One lining panel of the turning treatment cabin has to make room for the beam nozzle beside it. It covers 30 degrees of a drum whose inside radius is 2330 mm, from 125 to 2500 mm behind the room's wall.

It is held only at its ends, by rings of 2333 mm inner radius with M5 threads at 131 and 2482 mm, at the panel's middle and 11 degrees either side. Behind its middle a 60 mm square tube of the drum runs from ring to ring and touches its back. Other lining pieces adjoin both long edges. Lay it with its middle on top and look from the room: the nozzle's housing pushes in past the right-hand edge by 35 mm, measured round the curve. It does so over 820 mm of length, centred at 1740, with rounded corners.

The panel turns upside down with the drum and mustn't visibly sag; call that 2 mm. Three a year, white.

The panel spans 2351 mm between its end screws. Fastened to nothing in between, it would have only its curve to carry it. A flat 3 mm sheet of this size would sag by some 200 mm. Rolled to 2330 mm, its middle rises 79 mm over its edges, which makes the section about 750 times stiffer, and its sag as a beam falls to 0.3 mm. But its long edges are free, and the sheet also bends across its width. Held along its middle alone, it would droop by almost 8 mm at the edges, 610 mm away; the curve takes off about 5/8 of that. So on its end screws alone the panel would sag by about 3 mm at its mid-length edges, and miss the 2 mm by about 1 mm.

It is therefore also screwed to a rib at 1300 mm, 11 degrees either side of its middle. The drum has no such rib, and its designer is asked for one: 12 x 60 mm, of 2333 mm inner radius, welded to both sides of the tube, reaching 13 degrees either side of the panel's middle and with M5 threads at 11. Its rear face, at 1306 mm, stays 24 mm clear of the nozzle's housing.

With the rib, at most 1182 mm of the length is free. A flat sheet that long, held at both ends and along its middle, would droop by 3.5 mm at the edges. The curve leaves no more than 3/8 of that, as it does of the 8 mm: 1.3 mm, or 1.6 mm with the 0.3 mm as a beam. That is within the 2 mm, so 3 mm of 5052-H32 is enough. It also fills the step to the rings at 2333.

Flat, the blank is 1220 x 2375 mm, which comes out of a common 1250 x 2500 sheet. The laser cuts it with the notch for the nozzle in the right-hand edge: 45 mm deep round the curve, about 854 mm long at the edge and narrowing through rounded corners. That clears the housing by about 10 mm or more.

After rolling, eight 5.5 mm holes are drilled: three at each end and two for the rib.

The part in build123d (millimetres):

```python
"""Liner left."""

from collections import namedtuple
from math import acos, cos, radians, sin, tan
from build123d import *

ISO_Y = 1740
CABIN_R, CABIN_FRONT, CABIN_BACK, LINER_T = 2330, 125, 2500, 3
LINER_ANGLE = 30
NOZZLE_WAY = [(740, 580), (850, 496), (1204, 436, 110)]  # a quarter of the liner's opening for the nozzle
RING_T = 12
LINER_SCREWS = (-11, 0, 11)  # degrees from a panel's middle: each is screwed to a ring at both ends
PANEL_RIB_Y = 1300  # a rib on the drum's tube holds the panel near mid-length, short of the nozzle
LINER_POST = 300
NOZZLE_WEB_T = 15
ARM_HALF = 300
Y = Vector(0, 1, 0)
Z = Vector(0, 0, 1)
LINER_RIB_Y = ISO_Y - ARM_HALF - NOZZLE_WEB_T - LINER_POST
CLEAR = {3: 3.4, 4: 4.5, 5: 5.5, 6: 6.6, 8: 9, 10: 11, 12: 13.5, 16: 17.5, 20: 22, 24: 25}
COUNTERBORE = {4: 8, 5: 10, 6: 11, 8: 15, 10: 18, 12: 20, 16: 26, 20: 33}
COUNTERSUNK = {6: 6.72, 8: 8.96, 10: 11.2, 12: 13.44, 16: 16.8}  # the head's radius, ISO 10642
Drilling = namedtuple("Drilling", "at along d depth tap thread seat sunk cone reamed", defaults=(0, 0, 0, 0, 0, False))


def polar(r, angle):
    return r * cos(radians(angle)), r * sin(radians(angle))


def at_y(points, y):
    return [Vector(a, y, b) for a, b in points]


def cleared(m, points, along, through, sunk=0, cone=False):
    """Clearance holes; counterbored so deep, or countersunk."""
    return [Drilling(Vector(p), along, CLEAR[m], through + 1, seat=COUNTERBORE[m] if sunk else 0, sunk=sunk, cone=round(2 * COUNTERSUNK[m] + 0.3, 1) if cone else 0) for p in points]


def drilled(holes):
    """The room that the drills, taps and counterbores leave."""
    rooms = []
    for h in holes:
        r = h.d / 2
        mouth = [(h.seat / 2, -3), (h.seat / 2, h.sunk), (r, h.sunk)] if h.seat else [(h.cone / 2, -3), (h.cone / 2, 0), (r, h.cone / 2 - r)] if h.cone else [(h.tap / 2, -3), (h.tap / 2, h.thread), (r, h.thread)] if h.tap else [(r, -3)]
        outline = Wire.make_polygon([(a, 0, b) for a, b in [(0, -3), *mouth, (r, h.depth), (0, h.depth + 0.6 * r)]])
        rooms.append(Solid.revolve(Face(outline), 360, Axis.Z).moved(Plane(h.at, z_dir=h.along).location))
    return rooms


def rounded_line(corners, closed=True):
    """Lines and arcs through corners (x, y) or (x, y, radius)."""
    points, stops = [Vector(c[0], c[1]) for c in corners], []
    for k, p in enumerate(points):
        if len(corners[k]) < 3:
            stops.append([p])
            continue
        a, b, r = (points[k - 1] - p).normalized(), (points[(k + 1) % len(points)] - p).normalized(), corners[k][2]
        half = acos(a.dot(b)) / 2
        stops.append([p + a * (r / tan(half)), p + (a + b).normalized() * (r / sin(half) - r), p + b * (r / tan(half))])
    edges = []
    for k, stop in enumerate(stops):
        edges += [Edge.make_three_point_arc(*stop)] if len(stop) == 3 else []
        if closed or k + 1 < len(stops):
            edges.append(Edge.make_line(stop[-1], stops[(k + 1) % len(stops)][0]))
    return edges


def outline(corners, inset=0.0):
    """A face inside such corners, facing up."""
    area = sum(p[0] * q[1] - p[1] * q[0] for p, q in zip(corners, [*corners[1:], corners[0]]))
    wire = Wire(rounded_line(corners if area > 0 else corners[::-1]))
    face = Face(wire.offset_2d(-inset, kind=Kind.INTERSECTION) if inset else wire)
    return face if face.normal_at().Z > 0 else -face


def liner_piece(angle=LINER_ANGLE, y0=CABIN_FRONT, y1=CABIN_BACK, turn=None, holes=()):
    """Rolled sheet about the y axis; turn: how far its middle lies from the nozzle, which cuts into it."""
    arc = Edge.make_three_point_arc(*at_y([polar(CABIN_R, 90 + s * (angle / 2 - 0.02)) for s in (1, 0, -1)], y0))
    face = Face.extrude(arc, Y * (y1 - y0))
    if turn is not None:
        way = outline([(i * x, ISO_Y + j * y, *r) for i, j in ((1, 1), (1, -1), (-1, -1), (-1, 1)) for x, y, *r in NOZZLE_WAY[::i * j]])
        face = (face - Solid.extrude(way, Z * 3000).rotate(Axis.Y, -turn)).face()
    with BuildPart() as part:
        thicken(face if face.normal_at().Z > 0 else -face, LINER_T)
        add(drilled(holes), mode=Mode.SUBTRACT)
    return part.part


LINER_ROWS = CABIN_FRONT + RING_T / 2, LINER_RIB_Y - RING_T / 2, CABIN_BACK - 1.5 * RING_T


def liner_holes(angles, *rows):
    return [h for y in rows for out in at_y([polar(1, 90 + a) for a in angles], 0) for h in cleared(5, [out * CABIN_R + Y * y], out, LINER_T)]


LINER_PANEL_HOLES = liner_holes(LINER_SCREWS, *LINER_ROWS[::2]) + liner_holes(LINER_SCREWS[::2], PANEL_RIB_Y)  # the tube takes the place of the rib's middle screw


def make_liner_right():
    return liner_piece(turn=1.5 * LINER_ANGLE, holes=LINER_PANEL_HOLES)


result = mirror(make_liner_right(), Plane.YZ)
```
